A sheet-clad cabinet stands beside a measuring machine's table. Its inner corner posts have no feet of their own and must be held off the machine's stand.

- Bridge the 135 mm between the stand's cross rail (60 mm square tube) and the cabinet post (25 mm square tube), square to both faces.
- Two such links hold each post, one at 130 mm and one at 530 mm above the floor.
- Carry 200 N downward at the post end, from the cladding and a person leaning on the cabinet.
- Stay within the post's 25 mm width, as panels lie against its sides.
- Both ends are welded all round, and the finished frame is powder coated and baked.
- Four per machine, 800 a year.

A short length of 25 x 25 x 2 square tube in S235 does this. It is as wide as the post, so only the weld beads on its two sides at the post end would stand proud under the panels. These are ground flush before coating; the weld that fills the groove at the post's rounded corners stays. As a cantilever it sees 200 N x 135 mm = 27 N m, which is about 22 MPa, so stiffness and weldability matter more than strength here.

It is sawn square to 135 mm. The one drilled feature is a 4 mm hole in the underside, 60 mm from one end. With both ends welded shut, the tube would otherwise trap air that expands in the curing oven and blows through the weld or the fresh coat. Facing down, the hole also drains liquid from the wash before coating.

The part in build123d (millimetres):

```python
"""Cabinet tie."""

import math
from typing import NamedTuple
from build123d import *

X, Y, Z = Vector(1, 0, 0), Vector(0, 1, 0), Vector(0, 0, 1)
SHEET = 1.5
DEPTH = 1130
CAB_FRONT = -80
KNEE_DEPTH = 105
TUBE = 60
BAR = 25
BAR_WALL = 2
LEG_YS = (KNEE_DEPTH + SHEET + TUBE / 2, DEPTH - KNEE_DEPTH - SHEET - TUBE / 2)
BAR_Y = CAB_FRONT + SHEET + BAR / 2
POST_Y = BAR_Y + BAR


def frame(at, z=Z, x=None):
    """A place with its own z, and x, along the given ways."""
    return Location(Plane(origin=at, z_dir=z, x_dir=x if x is not None else (X if abs(z.X) < 0.9 else Y)))


def rect(x0, x1, y0, y1, r=0):
    return [(x0, y0, r), (x1, y0, r), (x1, y1, r), (x0, y1, r)]


def outline(points):
    """A sketch through (u, v) or (u, v, corner radius)."""
    with BuildSketch() as sketch:
        with BuildLine():
            Polyline(*[p[:2] for p in points], close=True)
        make_face()
        for u, v, *radius in points:
            if any(radius):
                fillet(sketch.vertices().sort_by_distance((u, v, 0))[0], radius[0])
    face = sketch.sketch.face()
    return face if face.normal_at().Z > 0 else -face


def prism(plane, points, length, taper=0, mode=Mode.ADD):
    face = plane * outline(points)
    extrude(face if length > 0 else -face, abs(length), taper=taper, mode=mode)


def square_tube(plane, size, wall, length, r):
    prism(plane, rect(-size / 2, size / 2, -size / 2, size / 2, r), length)
    inner = size / 2 - wall
    prism(plane, rect(-inner, inner, -inner, inner, max(r - wall, 0)), length, mode=Mode.SUBTRACT)


class Holes(NamedTuple):
    """A pattern of like holes, each entered at its point."""
    d: float
    depth: float
    into: Vector
    points: list
    blind: bool = False
    pitch: float = 0        # tapped
    reamed: bool = False
    seat: tuple = ()        # counterbore or spot face: diameter, depth
    sink: float = 0         # countersink's diameter

    @property
    def drill(self):
        return round(self.d - self.pitch, 2) if self.pitch else round(self.d - 0.2, 1) if self.reamed else self.d

    @property
    def drill_depth(self):
        return self.depth + (3 * self.pitch + self.reamed) * self.blind


def bore(table):
    """Cuts all hole patterns of a piece."""
    for h in table.values():
        r, core = h.d / 2, h.drill / 2
        if h.seat:
            profile = [(0, -7), (h.seat[0] / 2, -7), (h.seat[0] / 2, h.seat[1]), (r, h.seat[1])]
        else:
            profile = [(0, 0), (h.sink / 2, 0), (r, h.sink / 2 - r)] if h.sink else [(0, 0), (r, 0)]
        profile.append((r, h.depth))
        if h.drill_depth > h.depth:
            profile += [(core, h.depth), (core, h.drill_depth)]
        profile.append((0, h.drill_depth + h.blind * core * math.tan(math.radians(20))))
        cutter = Solid.revolve(Plane.XZ * outline(profile), 360, Axis.Z)
        with Locations(*[frame(p, h.into) for p in h.points]):
            add(cutter, mode=Mode.SUBTRACT)


def tube_piece(plane, size, wall, length, holes):
    with BuildPart() as piece:
        square_tube(plane, size, wall, length, wall + 1)
        bore(holes)
    return piece.part


CABINET_TIE = (Plane.ZX, BAR, BAR_WALL, LEG_YS[0] - TUBE / 2 - POST_Y - BAR / 2, dict(vent=Holes(4, BAR_WALL, Z, [(0, 60, -BAR / 2)])))

result = tube_piece(*CABINET_TIE)
```
